- Caps the open end of a tray lane and holds the operator's two controls there.
- Datum: lane centre line (y 0), tray plane (z 0) and the ends of the lane's side webs (x 0, outward positive); mm.
- Webs: y 70 to 80 on each side, z -88 to -5, with M4 threads in their ends at y ±75, z -20 and -45.
- Tray rails stop at x -46. Their tops are at z 13, their outer sides at y ±90. Only the button may stand above them.
- Controls, both on 16 mm threaded barrels 26 long: an unload button, 26 square, pressed from above, and a rocker switch, 34 wide and 42 high, facing outward.
- A guard bar lies below z -103.
- Hands press on it with up to 50 N.
- 60 a year.

The lane's end is a gap 46 mm long between rails and web ends, with sharp edges all round. A pan of 2 mm DC01 closes it: a face 216 x 105 mm and four flanges 45 mm deep that reach back to within 3 mm of the rails.

Its top flange is level with the rails at z 13 and makes the seat for the button, in a 16.2 hole on the centre line, 24 mm in from the face. The rocker goes in the face at z -62, where its barrel passes well below the button's. At y 10 its body stays between the webs.

The bottom is at z -92, which leaves 2 mm under the webs and 11 above the guard bar. At ±108 the sides stand 18 mm outside the line of the rails.

Four M4 button screws run into the web ends. The 2 mm sheet keeps the face from flexing under a thumb. It is laser cut, bent and powder coated black.

The part in build123d (millimetres):

```python
"""Output end cover."""

import math
from typing import NamedTuple
from build123d import *

UP = (0, 0, 1)
DOWN = (0, 0, -1)
LEFT = (-1, 0, 0)
RIGHT = (1, 0, 0)
BACK = (0, 1, 0)
CUT = Mode.SUBTRACT
SHEET = 1.5
RAIL_TOP = 13
WEB = 10
WEB_Y = 70
WEB_NOSE = -88
END_COVER = 45
WAYS = {"x": RIGHT, "y": BACK, "z": UP}
CLEARANCE = {3: 3.4, 4: 4.5, 5: 5.5, 6: 6.6, 8: 9}
COUNTERBORE = {3: 6, 4: 8, 5: 10, 6: 11, 8: 15}


def along(at, way):
    """A place at a point, with its z axis along way."""
    return Location(Plane(at, z_dir=way))


def sketch(axis, at, corners):
    """An outline across an axis: corners (y, z), (x, z) or (x, y), each with its radius if it is rounded."""
    with BuildSketch() as shape:
        Polygon(*[c[:2] for c in corners], align=None)
        for u, v, radius in (c for c in corners if len(c) > 2 and c[2]):
            fillet(shape.vertices().sort_by_distance((u, v, 0))[0], radius)
    return {"x": Plane.YZ.offset(at), "y": Plane.XZ.offset(-at), "z": Plane.XY.offset(at)}[axis] * shape.sketch


def prism(axis, start, end, corners, mode=Mode.ADD):
    extrude(sketch(axis, start, corners), amount=end - start, dir=WAYS[axis], mode=mode)


def rods(points, way, d, length, mode=Mode.ADD):
    with Locations(*[along(p, way) for p in points]):
        Cylinder(d / 2, length, align=(Align.CENTER, Align.CENTER, Align.MIN), mode=mode)


def holes(points, way, d, depth):
    rods(points, way, d, depth, CUT)


def fold(axis, start, end, line, thick=SHEET, radius=None):
    """Sheet that is bent along an axis. The line is the face that lies outside at its first corner."""
    points, radius = [Vector(*p) for p in line], radius or thick
    ways = [(b - a).normalized() for a, b in zip(points, points[1:])]
    turns = [math.copysign(1, a.cross(b).Z) for a, b in zip(ways, ways[1:])]
    inward = [Vector(-w.Y, w.X) * turns[0] * thick for w in ways]
    shifts = [inward[0], *(a + b for a, b in zip(inward, inward[1:])), inward[-1]]
    outer = [0, *(radius + thick if t == turns[0] else radius for t in turns), 0]
    inner = [0, *(radius if t == turns[0] else radius + thick for t in turns), 0]
    near = [(p.X, p.Y, r) for p, r in zip(points, outer)]
    far = [((p + s).X, (p + s).Y, r) for p, s, r in zip(points, shifts, inner)]
    prism(axis, start, end, near + far[::-1])


def pan(axis, face, rim, u0, u1, v0, v1, thick=SHEET):
    """A face across x or y with four flanges that reach to rim; v is z. The corners are relieved."""
    inset = 2 * thick + 2
    sides = [(rim, u0), (face, u0), (face, u1), (rim, u1)]
    fold("z", v0 + inset, v1 - inset, sides if axis == "x" else [p[::-1] for p in sides], thick)
    fold("y" if axis == "x" else "x", u0 + inset, u1 - inset, [(rim, v0), (face, v0), (face, v1), (rim, v1)], thick)


class Bolts(NamedTuple):
    """A set of like screws. Their heads bear at seats, sunk by sink; they point along way, and their thread begins grip further on."""
    kind: str
    d: int
    length: float
    grip: float
    way: tuple
    seats: list
    sink: float = 0

    def points(self, depth):
        return [Vector(seat) + Vector(self.way) * depth for seat in self.seats]

    def at(self, place):
        """The same screws, seen from the frame in which place is given."""
        start = place.position
        return self._replace(way=tuple((place * Pos(self.way)).position - start), seats=[tuple((place * Pos(s)).position) for s in self.seats])


def clear(*sets):
    """Clearance holes, counterbored where the heads are sunk."""
    for bolts in sets:
        holes(bolts.points(0), bolts.way, CLEARANCE[bolts.d], bolts.grip)
        if bolts.sink:
            holes(bolts.points(-bolts.sink), bolts.way, COUNTERBORE[bolts.d], bolts.sink)


def grid(xs, ys, zs):
    return [(x, y, z) for x in xs for y in ys for z in zs]


def both(size):
    return (-size, size)


BUTTON = "Button screw"
CONTROL_HOLE = 16.2
END_COVER_BOLTS = Bolts(BUTTON, 4, 10, 2, LEFT, grid([2], both(WEB_Y + WEB / 2), (-20, -45)))
LANE_BUTTON, LANE_SWITCH = (-22, 0, RAIL_TOP), (2, 10, -62)


def lane_end_cover():
    pan("x", 2, 2 - END_COVER, -108, 108, WEB_NOSE - 4, RAIL_TOP, 2)
    clear(END_COVER_BOLTS)
    holes([LANE_BUTTON], DOWN, CONTROL_HOLE, 2)


with BuildPart() as cover:
    lane_end_cover()
    holes([LANE_SWITCH], LEFT, CONTROL_HOLE, 2)

result = cover.part
```
